We need 20,000 gaskets a year to seal the lid of an outdoor car charger against rain and dust to IP54, from -30 to 50 °C. The gasket stays on the lid's back and meets the edge of a sealing wall, 1.5 to 3.2 mm thick, whose middle line runs 148.3 mm each side of the centre and from 16 to 453 mm above the housing's bottom edge, with 13 mm corners. Screwed down, the lid stands 3.5 mm from that edge. Both sweep back together by 57 mm toward the foot, at 26°, parallel to the charger's front; the lid's back lies 24.5 mm behind it. The front's upper flat and its slope would meet 187 mm above the housing's bottom edge, and its bends have radii of 120 mm there and 90 mm at the slope's lower end. A locating rib on the lid lies 3.1 mm inside the middle line, and screw bosses begin 3.8 mm outside it. Electricians open the lid for service.

A few screws must close almost 1.5 m of joint, so the gasket has to be soft. Closed-cell foam yields easily and does not soak up water.

It is 5 mm thick when free. In the 3.5 mm gap the wall sinks 1.5 mm into it, a squeeze of 1.5 / 5 = 30%. The 6 mm width leaves at least 1.4 mm of foam on each side of the wall where its edge is thickest, and stays 0.8 mm clear of the screw bosses. The inner edge lies 0.1 mm from the lid's rib, which sets the gasket's place while the adhesive takes hold.

The ring is moulded in one piece, to the sweep of the lid. It therefore has no joint to leak and lies on the lid without being bent into place. Cut from sheet, it would use only about 1,445 × 6 / (303 × 443) = 6% of the foam. The mould parts beside the bonded face, so flash stays off the face that seals.

The part in OpenSCAD (millimetres):

```openscad
// Lid gasket.

$fn = 96;

WIDTH = 330;
DEPTH = 170;
// the front sweeps back toward the foot
SWEEP = 57;
SWEEP_ANGLE = 26;
KNEE = 187;
KNEE_R = 120;
ANKLE_R = 90;
SEAL_HALF = 148.3;
SEAL_LOW = 15;
SEAL_HIGH = 453;
SEAL_R = 13;
LID_AT = 24.5;
GASKET_W = 6;
GASKET_T = 5;
LOW_FRONT = DEPTH - SWEEP;
ARC_STEPS = 24;

// A rectangle between limits, with corners of radius r.
module span(x0, x1, y0, y1, r) {
    offset(r = r)
        translate([x0 + r, y0 + r])
            square([x1 - x0 - 2 * r, y1 - y0 - 2 * r]);
}

function arc(centre, r, from, to) = [
    for (i = [0 : ARC_STEPS])
        let (a = from + (to - from) * i / ARC_STEPS)
            centre + r * [cos(a), sin(a)]
];

function reversed(points) = [for (i = [len(points) - 1 : -1 : 0]) points[i]];

// The line that lies depth behind the swept front face, as [y, z] from foot to top.
function behind(depth) =
    let (
        bend = tan(SWEEP_ANGLE / 2),
        knee = KNEE + depth * bend,
        ankle = knee - SWEEP / tan(SWEEP_ANGLE),
        high = DEPTH - depth,
        low = LOW_FRONT - depth,
        knee_r = KNEE_R - depth,
        ankle_r = ANKLE_R + depth
    )
    concat(
        [[-80, low]],
        arc([ankle - ankle_r * bend, low + ankle_r], ankle_r, -90, -90 + SWEEP_ANGLE),
        arc([knee + knee_r * bend, high - knee_r], knee_r, 90 + SWEEP_ANGLE, 90),
        [[560, high]]
    );

module seal_line(grow, low = SEAL_LOW + 1) {
    span(-SEAL_HALF - grow, SEAL_HALF + grow, low - grow, SEAL_HIGH + grow, SEAL_R + grow);
}

// drawn free: the sealing wall sinks 1.5 into it
module lid_gasket() {
    intersection() {
        linear_extrude(DEPTH)
            difference() {
                seal_line(GASKET_W / 2);
                seal_line(-GASKET_W / 2);
            }
        rotate([90, 0, 90])
            linear_extrude(WIDTH, center = true)
                polygon(concat(behind(LID_AT + GASKET_T), reversed(behind(LID_AT))));
    }
}

lid_gasket();
```
